- Spaces a vacuum gripper below the last joint of a robot arm.
- Datum: the arm's tool flange, facing down. ISO 9409-1-50-4-M6: recess 31.5 mm, four M6 threads on a 50 mm circle, one 6 mm dowel on the same circle, midway between two threads.
- Gripper plate: its socket, 38 mm across and 4 mm deep, has its floor 171 mm below the flange. Six M4 screws come up through it on a 30 mm circle.
- An air hose of 6 mm and a cable of 2.6 mm run down the middle from the arm.
- Load: 50 N m of bending at the upper end when a 20 kg carton is swung, and 300 N of pull.
- It moves with the arm, so grams count. 300 pieces a year.

Everything about this part is round, so it is turned from 6061 bar. The bar is drilled from both ends to a 22 mm bore, which carries hose and cable out of harm's way.

The shank is 38 mm across, as the socket asks, with a wall of 8 mm. The six M4 threads sit in the middle of that wall, with 2 mm of metal on each side. Under 50 N m the shank is bent at about 10 MPa, so there is no reason for steel.

At the top a head of 76 mm spreads the load on the flange, with a 4 mm spigot for the recess and a hole for the dowel. It is 22 mm thick and tapers to 64 mm below. The M6 screws go in from underneath, and their 10 mm heads just fit between the shank and the taper's edge.

The part in OpenSCAD (millimetres):

```openscad
/* Stem. */

$fn = 96;
eps = 0.01;

PITCH = 0.7;  // M4, ISO 261, coarse
CLEAR = 6.6;  // M6, ISO 273, medium
SLIP = 0.04;
LEAD_IN = 0.5;

// ISO 9409-1-50-4-M6
TOOL_CIRCLE = 50;
TOOL_PILOT = 31.5;
TOOL_DOWEL = 6;

STEM_D = 38;
STEM_L = 171;
STEM_HEAD = [76, 64, 22];  // wide, narrow, high
STEM_BORE = 22;
STEM_CIRCLE = 30;
STEM_BOLTS = 6;

module circle_of(diameter, count, start = 0, z = 0) {
    for (k = [0 : count - 1])
        rotate([0, 0, start + k * 360 / count])
            translate([diameter / 2, 0, z])
                children();
}

module drilled(d, depth) {
    translate([0, 0, -depth])
        cylinder(d = d, h = depth + eps);
}

// A blind thread, drilled three pitches deeper.
module tapped(d, depth, pitch) {
    drilled(d, depth);
    drilled(d - pitch, depth + 3 * pitch);
}

module stem_profile() {
    bore = STEM_BORE / 2;
    shank = STEM_D / 2;
    wide = STEM_HEAD[0] / 2;
    narrow = STEM_HEAD[1] / 2;
    high = STEM_HEAD[2];
    pilot = (TOOL_PILOT - SLIP) / 2;

    polygon([
        [bore, -STEM_L + LEAD_IN],
        [bore + LEAD_IN, -STEM_L],
        [shank - LEAD_IN, -STEM_L],
        [shank, -STEM_L + LEAD_IN],
        [shank, -high],
        [narrow, -high],
        [wide, -8],
        [wide, -LEAD_IN],
        [wide - LEAD_IN, 0],
        [pilot, 0],
        [pilot, 4 - LEAD_IN],
        [pilot - LEAD_IN, 4],
        [bore + LEAD_IN, 4],
        [bore, 4 - LEAD_IN]
    ]);
}

module stem() {
    difference() {
        rotate_extrude() stem_profile();

        circle_of(TOOL_CIRCLE, 4, 45)
            drilled(CLEAR, STEM_HEAD[2] + eps);

        circle_of(TOOL_CIRCLE, 1, 90)
            drilled(TOOL_DOWEL, 8);

        circle_of(STEM_CIRCLE, STEM_BOLTS, 0, -STEM_L)
            rotate([180, 0, 0])
                tapped(4, 12, PITCH);
    }
}

stem();
```
